Design the lid over a model servo's gears; it also carries the whole servo on its tray. Heights are in mm from the servo's base, x from mid-case.

- Housing below: seam at 22.7, outline 38.6 x 19.8. Inside the seam a rim of 35.96 x 17.16 rises to 24.0; round it stands a gasket 0.5 wide and 0.95 high, to be squeezed to 0.7. Its screw posts end at 23.4, at (±16.7, ±7.3); 1.7 mm thread-forming screws reach 29.35.
- Output shaft, x = 9.7: bearing 6 x 10 x 2.5 from 32.2, then a 6 x 1 sealing ring on a 5.99 journal. The horn starts at 36.8.
- Gear pins: 1.5 mm at x = -0.75, ending at 33.2; 1.2 mm at x = -9.3, ending at 33.3.
- Gears to clear: on the output shaft, radius 8.13 from 25.2 to 28.8; on the 1.5 mm pin, radius 6.95 from 29.3 to 31.9, with its hub ending at 31.6; on the 1.2 mm pin, radius 7.10 from 23.4 to 24.7, with its pinion ending at 32.1.
- A 2 mm pin circling the output at radius 5.7, between 28.8 and 31.8, must stop 90° either side of +x under 0.38 N·m.
- Tray: underside of the fixing at 25.2; 4.5 mm bushes on 48.6 x 9.6, entered from the ends through 2.4 slots.
- Rod pull: 52 N at height 41. Expect rain and drops.

The lid locates a bearing and takes knocks at its fixings, so it is moulded in PA6-GF30 with the lugs in one piece. The lugs are 2.1 mm thick, each with a low rib, and their undersides form the parting plane.

A boss under the turret holds the bearing in a 9.97 mm seat, 0.03 tight on the outer ring. Above it a 7.65 mm gland leaves (7.65 - 5.99)/2 = 0.83 mm for the 1 mm ring, a 17% squeeze.

At the stops the pin pushes with 0.38/0.0057 = 67 N. Each rib is 1.2 mm thick and has a buttress behind it in line with that push. The ribs start 5.3 mm to each side of the shaft's axis, so their inner corners stand √(1.0² + 5.3²) = 5.39 mm from it, and the 10 mm bearing passes them by 0.39 mm when it is pressed in from below. Ribs that started at 4.7 mm, level with the pin's inner side, would have their corners at √(1.0² + 4.7²) = 4.81 mm. That is 0.19 mm inside the bearing's path, and it would make the seat an undercut in the mould. The pin meets the ribs at 5.7 mm, 0.4 mm from their ends.

The long pin's hole has three centring flats. The short pin's hole is a slot, 0.1 mm longer along the case, so unlike shrinkage of the two housings cannot jam the pins. Screw posts have tapered pilots of about 1.45 mm and are cored up to the 1.1 mm roof.

The model, in build123d:

```python
"""Top case."""

import math
from build123d import *

CASE_L = 38.6
CASE_W = 19.8
CASE_H = 34.5
CORNER_R = 1.1
EDGE_R = 0.6
DRAFT = 0.5
SEAM_Z = 22.7
BASE_SEAM_Z = 2.2
SEAM_BREAK = 0.12  # each skirt's outer edge, which makes the seam a fine groove
WALL = 1.05  # inward from the housing's outline at its lower seam, which draft makes smaller: the lid's own wall is 1.24 just above its skirt
ROOF = 1.1
DECK_TOP_Z = 21.6
LEAD_IN = 0.3
INNER_R = 0.4
SHOULDER_LOW_Z = 31.0
SHOULDER_Z = 33.4
KNEE_X = -2.5
END_CHAMFER = 2.0
PANEL_FOOT_X = -15.8
PANEL_FRONT_X = -13.7
PANEL_REAR_X = -1.0
PANEL_FRONT_Z = 34.0
PANEL_W = 17.8
PANEL_LEAN = 9
PANEL_EDGE_R = 0.3
PANEL_HOLLOW_X = (-14.3, -13.1)  # at its foot and at its ceiling
PANEL_HOLLOW_W = 14.6
BOSS_X = -1.2
BOSS_R = 2.1
BOSS_GAP = 0.4
PAD_X = (-0.2, 18.3)
PAD_W = 17.4
PAD_Z = 34.2
PAD_R = 0.7
PAD_LEAN = 4
PAD_EDGE_R = 0.25
TURRET_R = (7.5, 6.2)
PIP_CIRCLE_R = 8.1
PIP_ANGLES = (30, 60, 120, 150)
PIP_D = 0.8
PIP_H = 0.2
LABEL_X = -7.4
LABEL_L = 9.2
LABEL_W = 14.4
LABEL_T = 0.1
LABEL_PLAY = 0.2
LUG_Z = 25.2
LUG_T = 2.1
LUG_SPAN = 53.6
LUG_W = 17.2
LUG_R = 0.7
LUG_EDGE_R = 0.2
MOUNT_X = 48.6
MOUNT_Y = 9.6
MOUNT_D = 4.5
MOUNT_SLOT = 2.4
LUG_RIB = (4.0, 1.4, 1.0)
SKIRT = 0.4
GLAND_H = 0.7
SCREW_X = 16.7
SCREW_Y = 7.3
SCREW_D = 1.7
SCREW_PILOT = 1.45
POST_R = 2.0
STAGE_1 = (0.3, 10, 47, 1.0, 0.2)
STAGE_2 = (0.285, 11, 49, 1.3, 0.18)
STAGE_3 = (0.285, 12, 48, 2.6, 0.06)
STAGE_4 = (0.38, 13, 42, 3.6, 0.04)
SHIFT = 0.4  # pinions plus, wheels minus
WHEEL_ADDENDUM = 0.8  # keeps the tips out of the pinions' roots; the contact ratio is 1.24 or more
CASE_GAP = 0.3  # between a wheel and the case
WHEEL_GAP = 0.5  # between wheels that pass over each other: end play takes 0.3 of it at most, and tilt 0.12
END_PLAY = 0.1  # at each end of each gear
LONG_PIN = (1.5, 13)
SHORT_PIN = (1.2, 8)
PIN_PLAY = 0.03  # in both cases
PIN_CRUSH = 0.01  # of each of three flats in the middle case's holes and the long pin's upper one: they centre and hold the pin over the hole's scatter, and don't split the boss
PIN_SLOT = 0.1  # the short pin's hole in the top case is this much longer along the case, for unlike shrinkage
PIN_BOSS_R = 1.6
DOME_T = 0.9
DOME_BOSS_H = 2.6
HUB_SINK = 0.3  # the third gear's thrust face lies this far under its rim
TIP_ROOM = 0.25  # between the output gear's tips and the screw posts
OUTPUT_X = 9.7
MIDDLE_X = OUTPUT_X - STAGE_4[0] * (STAGE_4[1] + STAGE_4[2]) / 2
MOTOR_X = MIDDLE_X - STAGE_1[0] * (STAGE_1[1] + STAGE_1[2]) / 2
UPPER_BEARING = (6, 10, 2.5)  # MR106
SEAT_GRIP = 0.03  # the upper bearing in its moulded seat: it takes 0.003 of the 0.008 to 0.013 of radial play
SHAFT_GLAND = (7.65, 1.2)  # squeezes the ring by 17%: the shaft only swings, and slowly
GLAND_MOUTH_D = 8.1
SHAFT_HOLE_D = 6.2
TURRET_LID = 0.55
STOP_PIN = (2, 6)  # slotted spring pin ISO 8752, in an H12 hole
STOP_R = 5.7
STOP_RIB = (1.2, 2.9)  # thickness and height
STOP_BUTTRESS = (3.0, 1.0)  # behind each rib, in line with the pin's push
MOTOR_Z = 19.8  # its front face
SLOPE = math.tan(math.radians(DRAFT))
POST_Z = SEAM_Z + GLAND_H
FIRST_Z = DECK_TOP_Z + CASE_GAP
SECOND_Z = FIRST_Z + STAGE_1[3] + WHEEL_GAP
OUTPUT_Z = SECOND_Z + STAGE_2[3] + WHEEL_GAP
HUB_TOP_Z = OUTPUT_Z + STAGE_4[3]
THIRD_WHEEL_Z = HUB_TOP_Z + WHEEL_GAP
THIRD_HUB_Z = THIRD_WHEEL_Z + STAGE_3[3] - HUB_SINK
BEARING_Z = THIRD_WHEEL_Z + STAGE_3[3] + CASE_GAP
SECOND_TOP_Z = BEARING_Z - END_PLAY
GLAND_Z = BEARING_Z + UPPER_BEARING[2]
TURRET_Z = GLAND_Z + SHAFT_GLAND[1] + TURRET_LID
DOME_CEILING_Z = SECOND_Z + 0.4
DOME_BOSS_Z = DOME_CEILING_Z + DOME_T + DOME_BOSS_H
SHORT_PIN_Z = DOME_BOSS_Z - 2
LONG_PIN_Z = MOTOR_Z + 0.4
PANEL_TILT = math.degrees(math.atan2(CASE_H - PANEL_FRONT_Z, BOSS_X + BOSS_R - PANEL_FRONT_X))
LABEL_Z = PANEL_FRONT_Z + (LABEL_X - PANEL_FRONT_X) * math.tan(math.radians(PANEL_TILT)) - LABEL_T
LABEL_PLACE = Location((LABEL_X, 0, LABEL_Z), (0, -PANEL_TILT, 0))
CORNERS = [(sx, sy) for sx in (-1, 1) for sy in (-1, 1)]
SCREWS = [(sx * SCREW_X, sy * SCREW_Y) for sx, sy in CORNERS]
UP = (Align.CENTER, Align.CENTER, Align.MIN)


def level(z):
    return Plane.XY.offset(z)


def taper_at(z):
    """How far the case's wall has drawn in at height z."""
    return abs(z - LUG_Z) * SLOPE


def outline(z, inset=0.0, radius=None):
    """The case's section at height z. Inset outlines turn their corners about the screws."""
    edge = inset + taper_at(z)
    with BuildSketch(level(z)) as section:
        RectangleRounded(CASE_L - 2 * edge, CASE_W - 2 * edge, radius or (CASE_W / 2 - SCREW_Y - edge if inset else CORNER_R))
    return section.sketch


def seam(z, inset):
    """An outline of the lower seam, set at height z: both seams share it, and so their gasket."""
    return Pos(0, 0, z - BASE_SEAM_Z) * outline(BASE_SEAM_Z, inset)


def corner_blocks(z, radius):
    """The four corners of the case, each reaching radius past its screw."""
    size = 8
    with BuildSketch(level(z)) as blocks:
        with Locations(*[(sx * (SCREW_X - radius + size / 2), sy * (SCREW_Y - radius + size / 2)) for sx, sy in CORNERS]):
            RectangleRounded(size, size, radius)
    return blocks.sketch


def chamber(z, height):
    """The room inside the case's walls and screw posts, from the seam at height z."""
    with BuildPart() as room:
        extrude(seam(z, WALL), height, taper=DRAFT)
        extrude(corner_blocks(z, POST_R), height, taper=-DRAFT, mode=Mode.SUBTRACT)
        upright = [e for e in room.edges() if e.bounding_box().size.Z > height / 2]
        fillet([e for e in upright if abs(e.center().X) > SCREW_X + POST_R / 2 or abs(e.center().Y) > SCREW_Y + POST_R / 2], INNER_R)
    return room.part


def wheel_tip(stage):
    return stage[0] * (stage[2] / 2 - SHIFT + WHEEL_ADDENDUM)


def revolved(*points):
    """A half section (radius, height) for turning about z."""
    with BuildSketch(Plane.XZ) as half:
        Polygon(*points, align=None)
    return half.sketch


def side_profile(*points):
    """An outline (x, z) for extruding across the case."""
    with BuildSketch(Plane.XZ) as side:
        Polygon(*points, align=None)
    return side.sketch


def shoulder(inset=0.0):
    """The top case seen from the side: a slope, a level part and a chamfer."""
    end, rise = CASE_L / 2, (SHOULDER_Z - SHOULDER_LOW_Z) / (KNEE_X + CASE_L / 2)
    top, turn = SHOULDER_Z - inset, end - END_CHAMFER - inset * math.tan(math.pi / 8)
    return side_profile((-end - 1, 0), (end + 1, 0), (end + 1, top - (end + 1 - turn)), (turn, top), (KNEE_X, top), (-end - 1, SHOULDER_LOW_Z - inset - rise))


def label_panel():
    """The raised, bevelled panel under the label, with the half-round boss over the middle pin."""
    foot, rear = SHOULDER_LOW_Z, BOSS_X + BOSS_R
    spread = (CASE_H - foot) * math.tan(math.radians(PANEL_LEAN))
    with BuildPart() as panel:
        with BuildSketch(level(foot)):
            with Locations(((PANEL_FOOT_X - 1 + PANEL_REAR_X) / 2, 0)):
                Rectangle(PANEL_REAR_X - PANEL_FOOT_X + 1, PANEL_W)
            with Locations((BOSS_X, 0)):
                Circle(BOSS_R + spread)
        extrude(amount=CASE_H - foot + 0.2, taper=PANEL_LEAN)
        top = CASE_H + math.tan(math.radians(PANEL_TILT))
        extrude(side_profile((PANEL_FOOT_X - 0.4, foot), (rear + 1, foot), (rear + 1, top), (PANEL_FRONT_X, PANEL_FRONT_Z)), CASE_W, both=True, mode=Mode.INTERSECT)
        fillet([e for e in panel.edges() if e.center().Z > foot + 0.5 and e.center().X < KNEE_X], PANEL_EDGE_R)
    return panel.part


def turret_pad():
    foot = SHOULDER_Z - ROOF
    with BuildPart() as pad:
        with BuildSketch(level(foot)):
            with Locations((sum(PAD_X) / 2, 0)):
                RectangleRounded(PAD_X[1] - PAD_X[0], PAD_W, PAD_R)
        extrude(amount=PAD_Z - foot, taper=PAD_LEAN)
        fillet(pad.edges().group_by(Axis.Z)[-1], PAD_EDGE_R)
        with Locations((BOSS_X, 0, foot)):
            Cone(BOSS_R + BOSS_GAP, BOSS_R + BOSS_GAP + (PAD_Z - foot) * math.tan(math.radians(PAD_LEAN)), PAD_Z - foot, align=UP, mode=Mode.SUBTRACT)
    return pad.part


def lugs():
    """Both slotted mounting lugs, each with its rib."""
    with BuildPart() as plate:
        with BuildSketch(level(LUG_Z)):
            RectangleRounded(LUG_SPAN, LUG_W, LUG_R)
        extrude(amount=LUG_T)
        fillet(plate.edges().group_by(Axis.Z)[-1], LUG_EDGE_R)
        with BuildSketch(level(LUG_Z)):
            with GridLocations(MOUNT_X, MOUNT_Y, 2, 2):
                Circle(MOUNT_D / 2)
            with GridLocations(LUG_SPAN, MOUNT_Y, 2, 2):
                Rectangle(MOUNT_D, MOUNT_SLOT)
        extrude(amount=LUG_T, mode=Mode.SUBTRACT)
        with BuildSketch(level(LUG_Z + LUG_T)):
            RectangleRounded(CASE_L + 2 * LUG_RIB[0], LUG_RIB[1], LEAD_IN)
        extrude(amount=LUG_RIB[2], taper=3)
        fillet(plate.edges().group_by(Axis.Z)[-1], LUG_EDGE_R)
    return plate.part


def top_case_room():
    """The gear chamber, with the seats for bearing, seal, pins and screws."""
    ceiling, seat_r = SHOULDER_Z - ROOF, (UPPER_BEARING[1] - SEAT_GRIP) / 2
    with BuildPart() as room:
        add(chamber(SEAM_Z, CASE_H - SEAM_Z))
        swing = wheel_tip(STAGE_4) + TIP_ROOM
        with BuildSketch(level(POST_Z)):  # the screw posts make way for the output gear
            with Locations((OUTPUT_X, 0)):
                Circle(swing)
        extrude(amount=CASE_H - POST_Z, taper=DRAFT)
        with Locations(*[(x, y, POST_Z) for x, y in SCREWS]):  # the posts are cored up to the roof
            Cone(SCREW_PILOT / 2 + 0.03, SCREW_PILOT / 2 - 0.08, CASE_H - POST_Z, align=UP)
            Cone(SCREW_D / 2 + 0.1, SCREW_PILOT / 2, LEAD_IN, align=UP)
        extrude(shoulder(ROOF), CASE_W, both=True, mode=Mode.INTERSECT)
        under_panel = PANEL_FRONT_Z - ROOF  # the panel is cored from inside
        foot, rear = SHOULDER_LOW_Z - ROOF, KNEE_X - 0.2
        extrude(side_profile((PANEL_HOLLOW_X[0], foot), (rear, foot), (rear, under_panel + 0.3), (PANEL_HOLLOW_X[1], under_panel)), PANEL_HOLLOW_W / 2, both=True)
        with Locations((OUTPUT_X, 0, BEARING_Z)):  # bearing boss
            Cylinder(seat_r + ROOF, 3, align=UP, mode=Mode.SUBTRACT)
        with Locations((MIDDLE_X, 0, THIRD_HUB_Z + END_PLAY), (MOTOR_X, 0, BEARING_Z)):  # pin bosses
            Cylinder(PIN_BOSS_R, 3, align=UP, mode=Mode.SUBTRACT)
        stop_y = UPPER_BEARING[1] / 2 + LEAD_IN  # the bearing passes between the ribs on its way to its seat
        stop_x = OUTPUT_X - (STOP_PIN[0] + STOP_RIB[0]) / 2
        with BuildSketch(level(ceiling - STOP_RIB[1])):  # stop ribs
            with Locations(*[(stop_x, side * (stop_y + CASE_W / 2) / 2) for side in (-1, 1)]):
                Rectangle(STOP_RIB[0], CASE_W / 2 - stop_y)
            with Locations((stop_x, -STOP_R), (stop_x, STOP_R)):
                Rectangle(*STOP_BUTTRESS, align=(Align.MAX, Align.CENTER))
        extrude(amount=STOP_RIB[1] + ROOF, mode=Mode.SUBTRACT)
        gland_top = GLAND_Z + SHAFT_GLAND[1]
        bore = revolved((0, BEARING_Z - 0.1), (seat_r + LEAD_IN + 0.1, BEARING_Z - 0.1), (seat_r, BEARING_Z + LEAD_IN), (seat_r, GLAND_Z), (GLAND_MOUTH_D / 2, GLAND_Z),
                        (SHAFT_GLAND[0] / 2, GLAND_Z + LEAD_IN), (SHAFT_GLAND[0] / 2, gland_top), (SHAFT_HOLE_D / 2, gland_top), (SHAFT_HOLE_D / 2, TURRET_Z + 1), (0, TURRET_Z + 1))
        revolve(Pos(OUTPUT_X, 0) * bore, Axis((OUTPUT_X, 0, 0), (0, 0, 1)))
        long_d, short_d = LONG_PIN[0] + PIN_PLAY, SHORT_PIN[0] + PIN_PLAY
        with BuildSketch(level(THIRD_HUB_Z + END_PLAY)):
            with Locations((MIDDLE_X, 0)):
                Circle(long_d / 2)
                RegularPolygon(LONG_PIN[0] / 2 - PIN_CRUSH, 3, major_radius=False, mode=Mode.INTERSECT)
        extrude(amount=LONG_PIN_Z + LONG_PIN[1] - THIRD_HUB_Z)
        with Locations((MIDDLE_X, 0, THIRD_HUB_Z + END_PLAY)):
            Cone(long_d / 2 + 0.2, long_d / 2 - 0.05, 0.25, align=UP)
        with BuildSketch(level(BEARING_Z)):
            with Locations((MOTOR_X, 0)):
                SlotOverall(short_d + PIN_SLOT, short_d)
        extrude(amount=SHORT_PIN_Z + SHORT_PIN[1] - SECOND_TOP_Z)
        with Locations((MOTOR_X, 0, BEARING_Z)):
            Cone(short_d / 2 + 0.2, short_d / 2 - 0.05, 0.25, align=UP)
        extrude(seam(SEAM_Z, SKIRT), GLAND_H)
    return room.part


with BuildPart() as case:
    extrude(outline(LUG_Z), CASE_H - LUG_Z, taper=DRAFT)
    extrude(shoulder(), CASE_W, both=True, mode=Mode.INTERSECT)
    fillet([e for e in case.edges() if e.bounding_box().min.Z > LUG_Z + 1 and not (abs(e.center().Y) < 0.1 and abs(e.center().X) < CASE_L / 2 - 1)], EDGE_R)
    extrude(outline(LUG_Z), LUG_Z - SEAM_Z, dir=(0, 0, -1), taper=DRAFT)
    chamfer(case.edges().group_by(Axis.Z)[0], SEAM_BREAK)
    add(label_panel())
    with Locations(LABEL_PLACE):
        Box(LABEL_L + LABEL_PLAY, LABEL_W + LABEL_PLAY, 1, align=UP, mode=Mode.SUBTRACT)
    add(turret_pad())
    with Locations((OUTPUT_X, 0, PAD_Z)):
        Cone(*TURRET_R, TURRET_Z - PAD_Z, align=UP)
    fillet(case.edges().group_by(Axis.Z)[-1], EDGE_R)
    with Locations(*[(OUTPUT_X + PIP_CIRCLE_R * math.cos(math.radians(a)), side * PIP_CIRCLE_R * math.sin(math.radians(a)), PAD_Z) for a in PIP_ANGLES for side in (-1, 1)]):
        Cone(PIP_D / 2, PIP_D / 2 - PIP_H, PIP_H, align=UP)
    add(lugs())
    add(top_case_room(), mode=Mode.SUBTRACT)

result = case.part
```
